Inside a robot's forearm, three of these carry torque from motors at the elbow to pinion shafts at the wrist. Peak torque is 80 Nm, with reversals, at up to 3000 rpm.

Measure from the motor end. There a coupling with a 38 mm bore and a keyway 10 mm wide covers the first 48 mm; it is set with retaining compound. At the other end a splined sleeve slides on from 315 mm. It has 24 teeth of module 1.5 and is held by one M8 set screw at 323 mm. The pinion shaft begins at 365 mm in the same sleeve. A motor is changed by pulling it out with this part attached.

The inside of the arm is dry. We need 450 a year and can cut teeth only with a gear hob.

80 Nm is little for a shaft that fits these neighbours: at the thinnest place, 32 mm, shear is 16 × 80,000 / (π × 32³) = 12 MPa. So I choose the diameter for the shop. Bright 42CrMo4 bar of 40 mm stays as bought over most of the length, and only the ends are turned.

The motor end is 37.95 mm over 48 mm, which leaves a film for the retaining compound, with a seat for a 10 × 8 × 40 mm key. The front end is turned to 39 mm, the tip diameter of 24 teeth at module 1.5, and hobbed over its last 32 mm.

A hob needs somewhere to run out, so a 32 mm neck, 16 mm long, lies behind the teeth. The sleeve's set screw stands in that neck and can't slip off. The shaft ends at 363 mm, 2 mm short of the pinion shaft.

The part in build123d (millimetres):

```python
"""Drive shaft."""

import math
from collections import namedtuple
from functools import cache
from build123d import *

LEAD_IN = 1
BOND = 0.05  # off a shaft whose hub is set with retaining compound
PITCH = {3: 0.5, 4: 0.7, 6: 1, 8: 1.25, 10: 1.5, 12: 1.75, 16: 2, 20: 2.5, 22: 1.5, 24: 2, 30: 2}  # ISO 261: coarse, and fine from M22
Turned = namedtuple("Turned", "outside inside edge grooves ramps", defaults=((), LEAD_IN, (), {}))  # steps (diameter, z of its end), from z = 0; ramps: z of a shoulder that is a cone, and its length
Groove = namedtuple("Groove", "mouth floor start end")  # two diameters, two places
Keyseat = namedtuple("Keyseat", "shaft z key")
Key = namedtuple("Key", "width height length sunk")  # DIN 6885 A


def front(x, y=0, z=0):
    return Plane((x, y, z), (0, 1, 0), (1, 0, 0))


def top(z, x=0, y=0):
    return Plane((x, y, z), (1, 0, 0), (0, 0, 1))


def polar(radius, angle, centre=(0, 0)):
    return centre[0] + radius * math.cos(math.radians(angle)), centre[1] + radius * math.sin(math.radians(angle))


def outline(points):
    """A polygon; a point with a third number is a corner of that radius."""
    area = sum(a[0] * b[1] - b[0] * a[1] for a, b in zip(points, [*points[1:], points[0]]))
    with BuildSketch() as sketch:
        Polygon(*[p[:2] for p in (points if area > 0 else points[::-1])], align=None)
        for p in points:
            if len(p) > 2 and p[2]:
                fillet(sketch.vertices().sort_by_distance((p[0], p[1], 0))[0], p[2])
    return sketch.sketch


def slot(length, width, angle=0):
    with BuildSketch() as sketch:
        SlotOverall(length, width, rotation=angle)
    return sketch.sketch


def spun(profile, plane=Plane.XY):
    """A body of revolution about the plane's normal; profile: (radius, height) points."""
    with BuildPart() as part:
        revolve(Plane(plane.origin, plane.x_dir, -plane.y_dir) * outline(profile), Axis(plane.origin, plane.z_dir))
    return part.part


def ring(plane, outer, inner, z0, z1):
    return spun([(inner / 2, z0), (outer / 2, z0), (outer / 2, z1), (inner / 2, z1)], plane)


def prism(plane, sketch, height, draft=0, edge=0):
    """A sketch or outline raised from the plane, with draft, and its upper edge rounded."""
    with BuildPart() as part:
        extrude(plane * (outline(sketch) if isinstance(sketch, list) else sketch), height, taper=draft)
        if edge:
            fillet(part.faces().sort_by(Axis(plane.origin, plane.z_dir))[-1].edges(), edge)
    return part.part


def section_of(shape):
    """The half section of a turned piece, with its outer corners chamfered."""
    def side(steps):
        starts = [0, *(z for _, z in steps)]
        return [p for (d, z), z0 in zip(steps, starts) for p in ((d / 2, z0), (d / 2, z))]

    points = [(r, z + shape.ramps.get(z, 0) * (k % 2 == 0)) for k, (r, z) in enumerate(side(shape.outside))] + side(shape.inside or [(0, shape.outside[-1][1])])[::-1]
    result = []
    for a, b, c in zip([points[-1], *points], points, [*points[1:], points[0]]):
        convex = (b[0] - a[0]) * (c[1] - b[1]) - (b[1] - a[1]) * (c[0] - b[0]) > 0
        size = min(shape.edge, math.dist(a, b) / 2.5, math.dist(b, c) / 2.5)
        square = (b[0] - a[0]) * (c[0] - b[0]) + (b[1] - a[1]) * (c[1] - b[1]) == 0
        if convex and square and b[0] > 0 and size >= 0.3:
            size = math.floor(size * 10) / 10
            result += [tuple(v + (w - v) * size / math.dist(b, end) for v, w in zip(b, end)) for end in (a, c)]
        else:
            result.append(b)
    return result


def pitch_of(holes):
    return holes.pitch or PITCH[holes.d]


def hole_cutters(holes):
    r, sink = holes.d / 2, holes.sink / 2
    profile = [(0, 0), (sink, 0), (r, r - sink)] if sink else [(0, 0), (r, 0)]
    profile.append((r, -holes.depth))
    if holes.kind == "tapped":
        core, end = r - pitch_of(holes) / 2, holes.depth + 3 * pitch_of(holes)
        profile += [(core, -holes.depth), (core, -end), (0, -end - 0.6 * core)]
    else:
        profile.append((0, -holes.depth - 0.6 * r))
    cutter = spun(profile)
    return [holes.plane.location * Pos(*spot) * cutter for spot in holes.spots]


def seat_cutters(seat):
    r, inner = seat.outer / 2, seat.inner / 2 if seat.keep else 0
    wall, island = [(r, seat.floor), (r, seat.top)], [(inner, seat.top), (inner, seat.floor)]
    if seat.lead is not None and seat.keep == "pilot":
        island = [(inner - LEAD_IN - seat.top + seat.lead, seat.top), (inner, seat.lead - LEAD_IN), (inner, seat.floor)]
    elif seat.lead is not None:
        wall = [(r, seat.floor), (r, seat.lead - LEAD_IN), (r + LEAD_IN + seat.top - seat.lead, seat.top)]
    cutter = spun(list(dict.fromkeys(wall + island)))
    return [seat.plane.location * Pos(*spot) * cutter for spot in seat.spots]


def drill(*patterns):
    """Feature: patterns of holes in the piece being built."""
    for holes in patterns:
        add(hole_cutters(holes), mode=Mode.SUBTRACT)


def mill(*seats):
    """Feature: faces, counterbores and pilots in the piece being built."""
    for seat in seats:
        add(seat_cutters(seat), mode=Mode.SUBTRACT)


MOTOR_SHAFT = 38
MODULE = 2.5
BACKLASH = 0.15
LONG_KEY = Key(10, 8, 40, 5)
SPLINE_MODULE = 1.5
SPLINE_TEETH = 24
SPLINE_PLAY = 0.03
SPLINE_TIP, SPLINE_NECK, NECK_LENGTH = SPLINE_MODULE * (SPLINE_TEETH + 2), 32, 16  # the hob runs out into the neck


def half_tooth(teeth, module, radius, backlash):
    """Half the angle of a 20 degree involute tooth at that radius."""
    pressure, pitch = math.radians(20), teeth * module / 2
    flank = math.acos(min(pitch * math.cos(pressure) / radius, 1))
    return math.degrees((math.pi * module - 2 * backlash) / (4 * pitch) + math.tan(pressure) - pressure - math.tan(flank) + flank)


def toothed(teeth, module=MODULE, backlash=BACKLASH, head=1):
    pitch = teeth * module / 2
    tip, root = pitch + head * module, pitch - 1.25 * module
    foot = max(root + 0.1 * module, pitch * math.cos(math.radians(20)))
    edges = []
    for k in range(teeth):
        def at(radius, side, tooth=k):
            return polar(radius, 360 * tooth / teeth + side * half_tooth(teeth, module, radius, backlash))

        edges += [Edge.make_three_point_arc(at(foot, -1), at(pitch, -1), at(tip, -1)), Edge.make_three_point_arc(at(tip, -1), at(tip, 0), at(tip, 1)),
                  Edge.make_three_point_arc(at(tip, 1), at(pitch, 1), at(foot, 1)), Edge.make_three_point_arc(at(foot, 1), polar(root, 360 * (k + 0.5) / teeth), at(foot, -1, k + 1))]
    return Face(Wire(edges))


def spline_gaps(z0, z1):
    with BuildSketch(top(z0)) as sketch:
        Circle(SPLINE_TIP / 2 + 1)
        add(toothed(SPLINE_TEETH, SPLINE_MODULE, SPLINE_PLAY, 1.1), mode=Mode.SUBTRACT)
    return extrude(sketch.sketch, z1 - z0)


BONDED_38 = MOTOR_SHAFT - BOND


def neck(z):
    return Groove(SPLINE_TIP, SPLINE_NECK, z, z + NECK_LENGTH)


DRIVE_SHAFT, DRIVE_SPLINE = Turned([(BONDED_38, 48), (40, 315), (SPLINE_TIP, 363)], grooves=[neck(315)]), (331, 363)
DRIVE_SHAFT_KEYS = [Keyseat(38, 24, LONG_KEY)]


def key_body(seat):
    key = seat.key
    return prism(front(seat.shaft / 2 - key.sunk, 0, seat.z), slot(key.length, key.width, 90), key.height)


def turned(shape, keys=(), holes=(), seats=(), spline=None):
    with BuildPart() as part:
        add(spun(section_of(shape)))
        for groove in shape.grooves:
            beyond = math.copysign(1, groove.mouth - groove.floor)
            add(ring(top(0), *sorted((groove.mouth + beyond, groove.floor), reverse=True), groove.start, groove.end), mode=Mode.SUBTRACT)
        if spline:
            add(spline_gaps(*spline), mode=Mode.SUBTRACT)
        for seat in keys:
            add(key_body(seat), mode=Mode.SUBTRACT)
        mill(*seats)
        drill(*holes)
    return part.part


make_drive_shaft = cache(lambda: turned(DRIVE_SHAFT, DRIVE_SHAFT_KEYS, spline=DRIVE_SPLINE))

result = make_drive_shaft()
```
